Under a shaker's table, this part links the table to its crank bearing and to two leaf springs that stop it turning. Millimetres from the bearing flange's top, on the pin's axis: x right, y rear, z up.

- Flange: 50 across, M4 threads at radius 20.5, 90° apart. Hold down the bearing's 32 mm ring; let an 18.5 mm clip turn freely.
- Table: underside z 6.4, M5 screws at (±69, ±69).
- Leaf clamps: seats at (54, -83) and (-54, 83), facing outward, two M5 screws each at z -6.1 and -23.1.
- For assembly on a flat plate, its lower edges lie at z -32.1, like the leaves'.
- A frame leaves x ±84 free; its crossbars pass below z -3.6.
- The load tilts the table with 12 N m at 500 rpm. Each moving kilogram adds 13.7 N.
- An earth lead connects at the rear.
- 2,000 a year, no large tool.

The table lies flat above the bearing, while the leaf clamps need upright seats at front and rear. One sheet with two edges folded down gives both, from laser and brake without a forming tool.

The upper hole for a leaf clamp's nut in each side begins only 0.9 mm below the bend, where about 4 mm is needed: if it were lasered to size, folding would pull it oval, and the clinch nut could work loose. So the blank has only a 3 mm pilot at these two places, drilled out to 6.4 mm after folding, before the part is plated and the nuts are pressed in. The drill takes off 1.7 mm all round, and with it whatever the fold has pulled. The program draws the finished part, with both holes at 6.4 mm; the pilots belong in the blank's laser file.

It is 160 mm long and 166 mm wide, in 2 mm zinc-plated steel. That leaves 4 mm to the frame on each side and 3.6 mm above its crossbars. 3 mm sheet would add about 0.27 kg, and so 4 N of shaking force.

The folded sides reach down to z -32.1, so they stand on the assembly plate beside the leaves. Upright, they take the load's sideways tilt in their own plane, where sheet is stiff.

The 28 mm centre hole clears the clip but still covers the bearing's ring. Four 8.4 mm holes take rivet bushes, which stand 4.4 mm high and carry the table. The rear side has holes for an earth stud and a cable tie.

CAD program (CadQuery, mm):

```python
"""Carrier. z = 0 is its top face, 2 mm above the bearing flange's top."""

import cadquery as cq

HEIGHT = 98
TABLE_T = 2.5
TABLE_SCREWS = [(x, y) for x in (-69, 69) for y in (-69, 69)]
FLANGE_BORE = 28
FLANGE_PITCH_R = 20.5
LEAF_Z = 74.5
LEAF_H = 35
SPAN = 144
GRIP_SCREWS = [(0, -8.5), (0, 8.5)]
CARRIER = (160, 166)
CARRIER_T = 2
BUSH_H = 4.4
BUSH_HOLE = 8.4
BAR_X = 90
CARRIER_TOP = HEIGHT - TABLE_T - BUSH_H
TIE_HOLE = 4.8


def channel(length, width, height, t):
    """A sheet with both edges folded down, at an inner radius of one thickness."""
    base = cq.Workplane("XY", origin=(0, 0, -height))
    inside = (
        base.box(length, width - 2 * t, height - t, centered=(True, True, False))
        .edges("|X and >Z")
        .fillet(t)
    )
    return (
        base.box(length, width, height, centered=(True, True, False))
        .edges("|X and >Z")
        .fillet(2 * t)
        .cut(inside)
    )


CARRIER_H = CARRIER_TOP - LEAF_Z + LEAF_H / 2

CARRIER_NUTS = [(SPAN - BAR_X + x, LEAF_Z - CARRIER_TOP + z) for x, z in GRIP_SCREWS]
CARRIER_STUD, CARRIER_TIE = (-22, -16.5), (-70, -23)

# the outer faces of the two folded edges
FRONT = cq.Workplane("XZ", origin=(0, -CARRIER[1] / 2, 0))
BACK = cq.Workplane("XZ", origin=(0, CARRIER[1] / 2, 0))

carrier = (
    channel(*CARRIER, CARRIER_H, CARRIER_T)
    .copyWorkplane(cq.Workplane("XY"))
    .hole(FLANGE_BORE)
    .copyWorkplane(cq.Workplane("XY"))
    .polarArray(FLANGE_PITCH_R, 0, 360, 4)
    .hole(4.5)
    .copyWorkplane(cq.Workplane("XY"))
    .pushPoints(TABLE_SCREWS)
    .hole(BUSH_HOLE, CARRIER_T)
    # for M5 clinch nuts; the blank has 3 mm pilots for the upper two,
    # drilled out to this size after folding, as the bend is so near
    .copyWorkplane(FRONT)
    .pushPoints(CARRIER_NUTS)
    .circle(3.2)
    .cutBlind(-CARRIER_T)
    .copyWorkplane(BACK)
    .pushPoints([(-x, z) for x, z in CARRIER_NUTS])
    .circle(3.2)
    .cutBlind(CARRIER_T)
    # for the M4 earth stud
    .copyWorkplane(BACK)
    .pushPoints([CARRIER_STUD])
    .circle(2)
    .cutBlind(CARRIER_T)
    .copyWorkplane(BACK)
    .pushPoints([CARRIER_TIE])
    .circle(TIE_HOLE / 2)
    .cutBlind(CARRIER_T)
)

result = carrier
```
